We need the right wall of the tower that stands on the deck and holds the oil tank, about 18 L, at its top. Coordinates are x forward of the slewing axis, y out from the centreline, z above the floor.

The tower stands on the deck at z = 330, on two M8 bolts at x = −420 and −310, y = 283, reached from outside. Its front panel ends at y = 257 up to z = 705, at x = −285. Above z = 775 the hood and console panels lie against your outer face at y = 297.

The tank's floor is at z = 790 and its top at 958, between x = −415 and −200; its front slopes back from (−200, 847) to (−250, 958). The top plate runs back to x = −622. All of these meet your inner face and must be oil-tight.

M6 screws from outside hold the hood at (−596, 880) and (−440, 805), and the console at (−598, 977) and (−321, 977). Nobody can hold a nut behind. 60 a year.

One folded sheet can be foot, wall and tank side together, with no seam of its own in the oil. It is 3 mm S235, laser-cut, folded three times and welded to its neighbours.

A foot turns outward on the deck, with 9 mm holes for the two bolts. The wall rises with its outer face at y = 260, which leaves the bolt heads open to a spanner. Between z = 705 and 775 it leans out to y = 297. The tank thus gets the full width and the outer panels a flat face.

The upper part follows the tank's sloping front and runs back to x = −622. A strip stands 34 mm above the tank's top for the console's screws.

A 3 mm sheet holds too few turns of an M6 thread, so the four screw places are 8.7 mm holes for clinch nuts. All four lie behind or above the tank, so none pierces the oil space.

The part in OpenSCAD (millimetres):

```openscad
// Right tower side.

$fn = 96;
eps = 0.01;

CLEAR_8 = 9;  // ISO 273 medium
DECK_Z = 330;
BODY_Y = 297;
TOWER_T = 3;
TOWER_Y = 260;
TOWER_TOP = 958;
TOWER_X = [-445, -285];
TOWER_FLARE = [705, 775];
TOWER_NOSE = [[-200, 847], [-250, TOWER_TOP]];
TOWER_BACK = -622;
TOWER_SCREWS = [for (x = [-420, -310]) [x, 283]];
CONSOLE = [[-623, 962], [-623, 1086], [-592, 1113], [-502, 1140], [-478, 1157], [-303, 1157]];
CONSOLE_SCREWS = [[-598, 977], [-321, 977]];
CLINCH_HOLE = 8.7;
HOOD_SCREWS = [[-596, 880], [-440, 805], [-600, 357]];
TOWER_NUTS = concat(CONSOLE_SCREWS, [HOOD_SCREWS[0], HOOD_SCREWS[1]]);

t = TOWER_T / 2;
z0 = TOWER_FLARE[0];
z1 = TOWER_FLARE[1];
nose = TOWER_NOSE[0];
front = TOWER_X[0] - 15;
console_end = CONSOLE[len(CONSOLE) - 1].x;
bend_r = TOWER_T + t;  // at the middle of the sheet
path = [
    [BODY_Y, DECK_Z + t],
    [TOWER_Y - t, DECK_Z + t],
    [TOWER_Y - t, z0],
    [BODY_Y - t, z1],
    [BODY_Y - t, z1 + 15 + eps]
];

function heading(a, b) = atan2(b.y - a.y, b.x - a.x);
function left(angle) = [-sin(angle), cos(angle)];

// The arc of radius r that rounds the corner at, moved d to the left of the path.
function corner(before, at, after, r, d = 0) =
    let (
        a = heading(before, at),
        b = heading(at, after),
        turn = (b - a + 540) % 360 - 180,
        w = sign(turn),
        centre = [at.x, at.y] + w * r * (tan(turn / 2) * [cos(b), sin(b)] + left(b)),
        n = ceil(abs(turn) / 360 * $fn)
    )
    [for (i = [0:n]) centre - (w * r - d) * left(a + turn * i / n)];

// One face of the bent sheet, d to the left of its middle.
function sheet_side(d) =
    let (last = len(path) - 1)
    [
        path[0] + d * left(heading(path[0], path[1])),
        for (k = [1:last - 1]) each corner(path[k - 1], path[k], path[k + 1], bend_r, d),
        path[last] + d * left(heading(path[last - 1], path[last]))
    ];

// A polygon through [x, y] corners; a third number rounds that corner.
module outline(points) {
    n = len(points);
    polygon([
        for (k = [0:n - 1])
            each len(points[k]) == 3
                ? corner(points[(k + n - 1) % n], points[k], points[(k + 1) % n], points[k][2])
                : [points[k]]
    ]);
}

module sheet_profile() {
    right_side = sheet_side(-t);
    polygon(concat(sheet_side(t), [for (i = [len(right_side) - 1:-1:0]) right_side[i]]));
}

// The sheet's width, seen square to the flare: it widens between the flare's two bends.
module sheet_width() {
    far = 500;
    slope = heading(path[2], path[3]);
    start = bend_r * tan((90 - slope) / 2);
    end = norm(path[3] - path[2]) - start;
    translate([0, path[2].x, path[2].y])
        rotate([slope, 0, 0])
            linear_extrude(2 * far, center = true)
                polygon([
                    [TOWER_X[0], -far], [TOWER_X[1], -far],
                    [TOWER_X[1], start], [nose.x, end],
                    [nose.x, far], [front, far],
                    [front, end], [TOWER_X[0], start]
                ]);
}

module bent_sheet() {
    intersection() {
        translate([front - 1, 0, 0])
            rotate([90, 0, 90])
                linear_extrude(nose.x - front + 2)
                    sheet_profile();
        sheet_width();
    }
}

module upper_plate() {
    translate([0, BODY_Y, 0])
        rotate([90, 0, 0])
            linear_extrude(TOWER_T)
                outline([
                    [front, z1 + 15],
                    [nose.x, z1 + 15],
                    TOWER_NOSE[0],
                    TOWER_NOSE[1],
                    [console_end, TOWER_TOP],
                    [console_end, 992, 4],
                    [TOWER_BACK + 6, 992, 4],
                    [TOWER_BACK + 6, TOWER_TOP],
                    [TOWER_BACK, TOWER_TOP],
                    [TOWER_BACK, 862, 5],
                    [front, 825, 10]
                ]);
}

mirror([0, 1, 0])
    difference() {
        union() {
            bent_sheet();
            upper_plate();
        }
        for (p = TOWER_NUTS)
            translate([p.x, BODY_Y + eps, p.y])
                rotate([90, 0, 0])
                    cylinder(d = CLINCH_HOLE, h = TOWER_T + 2 * eps);
        for (p = TOWER_SCREWS)
            translate([p.x, p.y, DECK_Z - eps])
                cylinder(d = CLEAR_8, h = TOWER_T + 2 * eps);
    }
```
